Behind each of a cabinet door's two hinges, a stiffener has to lead the door's leverage into the left wall of the inner box, a 1.2 mm sheet that would bend by itself. Measured back from the doorway's face, the wall ends at 373 mm, and a 3 mm hinge plate, 72 mm high and centred on the hinge, stands square to the wall with its rear face at 9 mm; a flange of the outer housing is lowered past 8.5 mm from the wall, and a nut on the wall begins 41 mm below the lower hinge's centre. A 60 N knock at the free edge of the fully open door, about 400 mm out from the wall, gives each hinge 12 N m, and with two in a cabinet 600 are needed a year.

A strip of the wall 50 mm wide has a section modulus of 50 x 1.2² / 6 = 12 mm³. Under 12 N m it would see 1,000 MPa and fold. The rib therefore makes a closed box with the wall.

It is a channel of 1.2 mm DC01 steel, laser-cut, bent and powder coated, with its open side to the wall and both legs welded to it. Its back and the wall lie 7 mm apart and share the moment as push and pull: 12,000 / 7 / (50 x 1.2) = 29 MPa.

The channel is 7 mm deep, which leaves 1.5 mm to the housing's flange as it comes down. Its 50 mm of width stays on the hinge plate and 16 mm clear of the nut.

It is 354 mm long. It starts against the hinge plate, where it is welded too, and stops 10 mm short of the wall's rear edge, so that the load is spread along nearly the whole wall.

The model, in CadQuery:

```python
"""Hinge rib. A channel along the left wall behind each hinge; it takes the door's leverage at the open stop."""

import cadquery as cq

T, PLATE = 1.2, 3  # the two sheet thicknesses; each is bent at an inside radius of one thickness
RIB_W = 50
RIB_D = 7
DARK_FRONT = 2 * PLATE
DARK_BACK = 373

z = RIB_W / 2
back = DARK_BACK - 10
front = DARK_FRONT + PLATE

result = (
    cq.Workplane("XZ", origin=(0, back, 0))
    # outside of the channel
    .moveTo(0, -z)
    .lineTo(2 * T - RIB_D, -z)
    .tangentArcPoint((-2 * T, 2 * T))
    .lineTo(-RIB_D, z - 2 * T)
    .tangentArcPoint((2 * T, 2 * T))
    .lineTo(0, z)
    # inside of the channel
    .lineTo(0, z - T)
    .lineTo(2 * T - RIB_D, z - T)
    .tangentArcPoint((-T, -T))
    .lineTo(T - RIB_D, 2 * T - z)
    .tangentArcPoint((T, -T))
    .lineTo(0, T - z)
    .close()
    .extrude(back - front)
)
```
